This housing joins the last two axes of a robot arm and encloses the gears between them. Datum: the point where the axes cross, z along J5, x along J6.

J5's reducer sits on a face at z = 28, looking up: 80 mm across, pilot 54 × 2, twelve M3 on 74, 3 mm dowel at x = 37. The forearm's face is at z = 48. J6's reducer sits on a face at x = 45: 79 across, nose 38 × 18 long, six M4 on 71 at 45° steps with none on the z axis, 4 mm dowel at z = −35.5.

Two mitre gears, 21.4 across, have their backs 20 mm from the datum. The J5-side gear's shaft runs in a 12 × 24 × 6 bearing at z = 20 to 26. The gears need grease and a look now and then. A conduit clip with an M8 screw goes on the back.

Peak torques are 44 N m at J5 and 33 at J6. Clean room; 800 a year.

Two round reducers at right angles suggest two crossing cups: a disc of 46 mm radius for J5 and a bell of 44 mm for J6. They leave walls of 5.5 and 4 mm round the recesses, and a 5 mm fillet joins them. The shape is hollow and curved, so it is sand cast in A356, parted through both axes, and painted.

Each axis is milled in one set-up. The J5 pilot and the 24 mm bearing seat are cut together, which keeps the gear shaft true to the reducer. A 22 mm passage lets the gear through below the bearing's shoulder. The rim stops at z = 46.5, which leaves 1.5 mm to the forearm.

The back carries one M8 thread that goes right through into the gear room. It serves as grease port and inspection hole, and the clip's screw closes it.

The part in build123d (millimetres):

```python
"""Wrist housing."""

import math
from collections import namedtuple
from functools import cache
from build123d import *

FORE_L = 400
STOCK = 3
BLEND = 5
LEAD_IN = 0.5
PITCH = {3: 0.5, 4: 0.7, 5: 0.8, 6: 1, 8: 1.25, 10: 1.5, 12: 1.75}
TAP_DRILL = {3: 2.5, 4: 3.3, 5: 4.2, 6: 5, 8: 6.8, 10: 8.5, 12: 10.2}
DRILL_POINT, JIG_POINT = 140, 118
DOWEL_L = {3: 8, 4: 10, 5: 12, 8: 20}
MARK_D, MARK_DEPTH, MARK_OFF = 3, 2, 5  # zero marks, and how far from a joint's seam they lie
Mount = namedtuple("Mount", "d circle screw pilot dowel")  # one of a reducer's two mounting faces: the pilot centres it, the dowel clocks it
Reducer = namedtuple("Reducer", "size ratio flange ring flange_t length pilot_h shaft hollow flange_fixed grams")
R17 = Reducer(17, 50, Mount(80, 74, 3, 54, 3), Mount(60, 54, 3, 45, 3), 14, 28, 2, 25, 19, False, 1000)
FLANGE_SCREWS = 12
R6_FLANGE = Mount(79, 71, 4, 38, 4)
R6_NOSE = 18
CHANNEL_R = 6.5


def polar(radius, angle):
    return radius * math.cos(math.radians(angle)), radius * math.sin(math.radians(angle))


def bolt_circle(d, count):
    return [polar(d / 2, (k + 0.5) * 360 / count) for k in range(count)]


def reverse(plane):
    """The same plane seen from behind: x stays, y and z change sign."""
    return Plane(plane.origin, plane.x_dir, -plane.z_dir)


J5_SEAT = Plane((FORE_L, 0, 56), (-1, 0, 0), (0, 0, 1))
WRIST_R, WRIST_RIM, WRIST_BACK, BELL_R, BELL_RIM = 46, 46.5, 26, 44, 57
WRIST_J5_SEAT = J5_SEAT.origin.Z - R17.length
J6_SEAT = Plane((45, 0, 0), (0, 0, -1), (1, 0, 0))
J6_SCREWS = [polar(R6_FLANGE.circle / 2, a) for a in (45, 90, 135, 225, 270, 315)]
MITRE_BACK = 20
WRIST_BEARING = (12, 24, 6)


def rim(circles, inset=0):
    """The lines and arcs round a list of circles."""
    rounds = [(Vector(x, y), r - inset) for x, y, r in circles]
    if len(rounds) == 1:
        return [Edge.make_circle(rounds[0][1], Plane(rounds[0][0]))]
    tangents, edges = [], []
    for (a, ra), (b, rb) in zip(rounds, rounds[1:] + rounds[:1]):
        out = (b - a).normalized().rotate(Axis.Z, -math.degrees(math.acos((ra - rb) / (b - a).length)))
        tangents.append((a + out * ra, b + out * rb))
    for (p, q), (r, _) in zip(tangents, tangents[1:] + tangents[:1]):
        edges += [Edge.make_line(p, q), Edge.make_tangent_arc(q, (q - p).normalized(), r)]
    return edges


def outline(circles, inset=0):
    return Face(Wire(rim(circles, inset)))


def slab(circles, z0, z1, inset=0, edge=0, draft=0):
    """An outline drawn from z0 to z1, narrowing by its draft, with its far edge rounded."""
    start = outline(circles, inset).translate((0, 0, z0))
    start = start if (start.normal_at().Z > 0) == (z1 > z0) else -start
    solid = Solid.extrude_taper(start, (0, 0, z1 - z0), draft) if draft else Solid.extrude(start, (0, 0, z1 - z0))
    return solid.fillet(edge, solid.edges().group_by(Axis.Z)[-1 if z1 > z0 else 0]) if edge else solid


def profile(points):
    """A face in XZ through (x, z) or (x, z, corner radius)."""
    face = Face(Wire.make_polygon([(p[0], p[1], 0) for p in points]))
    for x, z, r in (p for p in points if len(p) > 2):
        face = face.fillet_2d(r, [face.vertices().sort_by_distance((x, z, 0))[0]])
    return Plane.XZ * face


def spun(points):
    return Solid.revolve(profile(points), 360, Axis.Z)


def rod(d, z0, z1, at=(0, 0)):
    return Solid.make_cylinder(d / 2, abs(z1 - z0), Plane((*at, min(z0, z1))))


def block(x0, x1, y0, y1, z0, z1):
    return Solid.make_box(abs(x1 - x0), abs(y1 - y0), abs(z1 - z0), Plane((min(x0, x1), min(y0, y1), min(z0, z1))))


def sector(inner, outer, z0, z1, start, end):
    return Rot(0, 0, start) * Solid.revolve(profile([(inner, z0), (outer, z0), (outer, z1), (inner, z1)]), end - start, Axis.Z)


def blended(a, b, r, above=-999):
    """Two solids as one, with a fillet where they meet."""
    both = a.fuse(b)
    return both.fillet(r, [e for e in new_edges(a, b, combined=both) if e.center().Z > above])


def spots(place, points=((0, 0),)):
    """Where points of a placed pattern lie in the plane under it."""
    return [tuple((place * Pos(*p)).position)[:2] for p in points]


Cut = namedtuple("Cut", "kind name size top bottom at cored point", defaults=([(0, 0)], 0, DRILL_POINT))


def faced(name, length, width, z, at=(0, 0), stock=STOCK):
    return Cut("face", name, (length, width), z + stock, z, [at])


def tapped(name, screw, top, depth, at):
    return Cut("tap", name, screw, top, top - depth, at)


def dowel_at(mount):
    """Between two screws; a dowel thicker than they are lies 1 mm further in."""
    return [(mount.circle / 2 - (mount.dowel > mount.screw), 0)]


def dowel_hole(name, mount, top, depth=None, place=Pos()):
    """It is reamed from the joint's face and never right through, so that its shoulder shuts the dowel in."""
    return Cut("ream", name, mount.dowel, top, top - (depth or DOWEL_L[mount.dowel] / 2), spots(place, dowel_at(mount)))


def radial(axis, radius, angle, z):
    """A plane that looks outward from a round face."""
    return Plane(axis * Rot(0, 0, angle) * Pos(radius, 0, z) * Rot(0, 90, 0))


def zero_mark(axis, radius, angle, z):
    """One of two holes that stand in line across a joint's seam at its zero, and take a two-pin gauge."""
    return radial(axis, radius, angle, z), [Cut("drill", "zero mark", MARK_D, 0, -MARK_DEPTH, point=JIG_POINT)]


def drill_depth(cut):
    """Where the drill's full diameter ends under a tapped or reamed hole."""
    return cut.bottom - {"tap": 2.5 * PITCH.get(cut.size, 0), "ream": 1.5}.get(cut.kind, 0)


def drill_size(cut):
    return {"tap": TAP_DRILL.get(cut.size), "ream": round(cut.size - 0.2, 1)}.get(cut.kind, cut.size)


def point_length(d, angle=DRILL_POINT):
    return d / 2 / math.tan(math.radians(angle / 2))


def removed(cut):
    """What one feature takes away."""
    over = cut.top + (cut.kind != "back face")
    if cut.kind == "face":
        return block(-cut.size[0] / 2, cut.size[0] / 2, -cut.size[1] / 2, cut.size[1] / 2, cut.bottom, over)
    if cut.kind == "pocket":
        return slab(cut.size, cut.bottom, over)
    if cut.kind == "channel":  # inner and outer radius, first and last angle
        room = sector(*cut.size[:2], cut.bottom, over, *cut.size[2:])
        return room.fillet(CHANNEL_R, room.edges().filter_by(Axis.Z))
    if cut.kind == "side face":  # the stock lies to the right of the line
        a, b = map(Vector, cut.size)
        return Plane(a, b - a, (0, 0, 1)) * block(0, (b - a).length, -8, 0, cut.bottom, over)
    r = cut.size / 2
    if cut.kind in ("recess", "back face"):
        return rod(cut.size, cut.bottom, over)
    if cut.kind == "countersink":
        return spun([(0, cut.bottom), (r + LEAD_IN, cut.top + LEAD_IN), (r + LEAD_IN, over), (0, over)])
    if cut.kind == "seat":
        return spun([(0, cut.bottom), (r, cut.bottom), (r, cut.top - LEAD_IN), (r + LEAD_IN, cut.top), (r + LEAD_IN, over), (0, over)])
    small, floor = drill_size(cut) / 2, drill_depth(cut)
    reamed_to = cut.bottom if cut.point == DRILL_POINT else floor + 0.1  # the jig's reamer goes down to the drill's cone
    step = [(small, reamed_to), (r, reamed_to)] if small < r else []
    return spun([(0, floor - point_length(2 * small, cut.point)), (small, floor), *step, (r, over), (0, over)])


def machine(setups):
    """Cuts the listed features into the part being built."""
    for plane, cuts in setups.values():
        add([plane.location * Pos(*p) * removed(cut) for cut in cuts for p in cut.at], mode=Mode.SUBTRACT)


BELL_DEPTH = BELL_RIM - J6_SEAT.origin.X


@cache
def wrist_housing_outside():
    disc = spun([(0, -WRIST_BACK), (23, -WRIST_BACK, 20), (29, 4, 12), (WRIST_R, 13, 10), (WRIST_R, WRIST_RIM + STOCK), (0, WRIST_RIM + STOCK)])
    bell = spun([(0, -46), (19, -46), (25, -31, 30), (BELL_R, -9, 14), (BELL_R, BELL_DEPTH + STOCK), (0, BELL_DEPTH + STOCK)])
    return blended(disc, J6_SEAT * bell, BLEND)


@cache
def wrist_housing_core():
    j5 = spun([(0, -15), (15, -15, 8), (15, 13, 3), (8, 13), (8, WRIST_J5_SEAT + 2), (38, WRIST_J5_SEAT + 2), (38, WRIST_RIM + 10), (0, WRIST_RIM + 10)])
    j6 = spun([(0, -44), (11, -44), (13, -30), (16.5, -20), (16.5, 2), (37, 2), (37, BELL_DEPTH + 10), (0, BELL_DEPTH + 10)])
    return j5.fuse(J6_SEAT * j6)


WRIST_HOUSING_CUTS = {
    "J5 side": (Plane.XY, [
        faced("rim", 100, 100, WRIST_RIM, stock=6),
        Cut("recess", "J5 seat", R17.flange.d + 1, WRIST_RIM, WRIST_J5_SEAT),
        Cut("seat", "J5 pilot", R17.flange.pilot, WRIST_J5_SEAT, WRIST_J5_SEAT - R17.pilot_h - 0.5),
        Cut("recess", "gear passage", 22, WRIST_J5_SEAT - R17.pilot_h, 12),
        Cut("seat", "bearing seat", WRIST_BEARING[1], WRIST_J5_SEAT - R17.pilot_h - 0.5, MITRE_BACK, cored=22),
        tapped("J5 screws", 3, WRIST_J5_SEAT, 7, bolt_circle(R17.flange.circle, FLANGE_SCREWS)),
        dowel_hole("J5 dowel", R17.flange, WRIST_J5_SEAT),
    ]),
    "J6 side": (J6_SEAT, [
        faced("rim", 96, 96, BELL_DEPTH),
        Cut("recess", "J6 seat", R6_FLANGE.d + 1, BELL_DEPTH, 0, cored=33),
        Cut("seat", "J6 pilot", R6_FLANGE.pilot, 0, -R6_NOSE - 1, cored=33),
        tapped("J6 screws", 4, 0, 9.2, J6_SCREWS),
        dowel_hole("J6 dowel", R6_FLANGE, 0),
    ]),
}
GREASE_PORT = reverse(Plane.XY.offset(-WRIST_BACK))  # the gears are greased and looked at through it
WRIST_HOUSING_HOLES = {
    "back": (GREASE_PORT, [tapped("grease plug", 8, 0, 14, [(0, 0)])]),
    "J5 zero": zero_mark(Pos(), WRIST_R, 90, WRIST_RIM - MARK_OFF),
    "J6 zero": zero_mark(J6_SEAT.location, BELL_R, 0, BELL_DEPTH - MARK_OFF),  # in line with the tool flange's pin hole
}


@cache
def make_wrist_housing():
    with BuildPart() as wrist:
        add(wrist_housing_outside())
        add(wrist_housing_core(), mode=Mode.SUBTRACT)
        machine(WRIST_HOUSING_CUTS)
        machine(WRIST_HOUSING_HOLES)
    return wrist.part


result = make_wrist_housing()
```
